Two of these side members, 41 mm apart, make up the boom of an underwater arm; 24 are needed a year. Take the shoulder pivot as zero, x toward the outer pivot and y up.

Pins of 16 mm pass through at (0, 0), (710, 0) and (219, -68). The last belongs to the lifting cylinder. Between the members lies a bar 25 mm high, centred on y = 0 from x = 20.5 to 689.5. M8 screws enter it at x = 53, 190, 330, 480 and 657. Fitted 10 mm dowels cross the joint at x = 33, 143, 567 and 677, and must carry twist without slip.

At worst the cylinder pushes with 6.9 kN while the outer end is held fast. That is 412 N m about the shoulder, shared by both members. The arm works in seawater.

The load lies in the member's own plane, so a flat plate suits it: 6 mm 6061-T6, cut by laser and anodised.

The strip is 36 mm deep, with ends of 18 mm radius round the pivots. A lug of 20 mm radius reaches down to the cylinder's pin, and 30 mm hollows lead it into the strip without a sharp corner. The worst section is where the outer hollow ends, at x = 289. Held at the tip, one plate carries 206 N m / 0.71 m = 290 N there, so the stress is 290 x 421 / 1,296 = 94 MPa, well under half of yield.

The screws get 9 mm holes, whose play allows for drilling error. The dowels can't have play. The laser therefore leaves their holes out; both plates are screwed to the bar, and the dowel holes are drilled and reamed through the set in one jig. The three pieces then stay together as a set.

The part in OpenSCAD (millimetres):

```openscad
// Boom plate.

$fn = 96;

CLEAR_M8 = 9;
PIN_D = 16;
CHEEK_T = 6;
BOOM_L = 710;
BOOM_R = 18;
BOOM_LUG = [219, -68];
BOOM_SCREWS = [53, 190, 330, 480, 657];
CORE_PIN = 10;
CORE_PINS = [33, 143];

eps = 0.01;
waist = -BOOM_R - 30;

// Direction of the belt's straight run from wheel a to wheel b.
function heading(a, b) =
    atan2(b[1] - a[1], b[0] - a[0])
    + asin((a[2] - b[2]) / norm([b[0] - a[0], b[1] - a[1]]));

// Angle turned round a wheel: left round a boss, right round a hollow.
function turn(from, to, r) =
    r < 0 ? -((from - to + 720) % 360) : (to - from + 720) % 360;

// The face inside a belt laid anticlockwise round wheels [x, y, r]; a negative r is a hollow.
module belt(wheels) {
    n = len(wheels);
    polygon([
        for (i = [0 : n - 1])
            let (
                w = wheels[i],
                start = heading(wheels[(i + n - 1) % n], w),
                sweep = turn(start, heading(w, wheels[(i + 1) % n]), w[2]),
                steps = max(1, ceil($fn * abs(sweep) / 360))
            )
            for (k = [0 : steps])
                let (a = start + sweep * k / steps)
                [w[0] + w[2] * sin(a), w[1] - w[2] * cos(a)]
    ]);
}

// Through holes of diameter d at the points.
module holes(points, d) {
    for (p = points)
        translate([p[0], p[1], -eps])
            cylinder(d = d, h = CHEEK_T + 2 * eps);
}

function core_pins(length) = concat(CORE_PINS, [for (x = CORE_PINS) length - x]);

difference() {
    linear_extrude(CHEEK_T)
        belt([
            [0, 0, BOOM_R],
            [BOOM_LUG[0] - 70, waist, -30],
            [BOOM_LUG[0], BOOM_LUG[1], 20],
            [BOOM_LUG[0] + 70, waist, -30],
            [BOOM_L, 0, BOOM_R]
        ]);
    holes([[0, 0], [BOOM_L, 0], BOOM_LUG], PIN_D);
    holes([for (x = BOOM_SCREWS) [x, 0]], CLEAR_M8);
    holes([for (x = core_pins(BOOM_L)) [x, 0]], CORE_PIN);
}
```
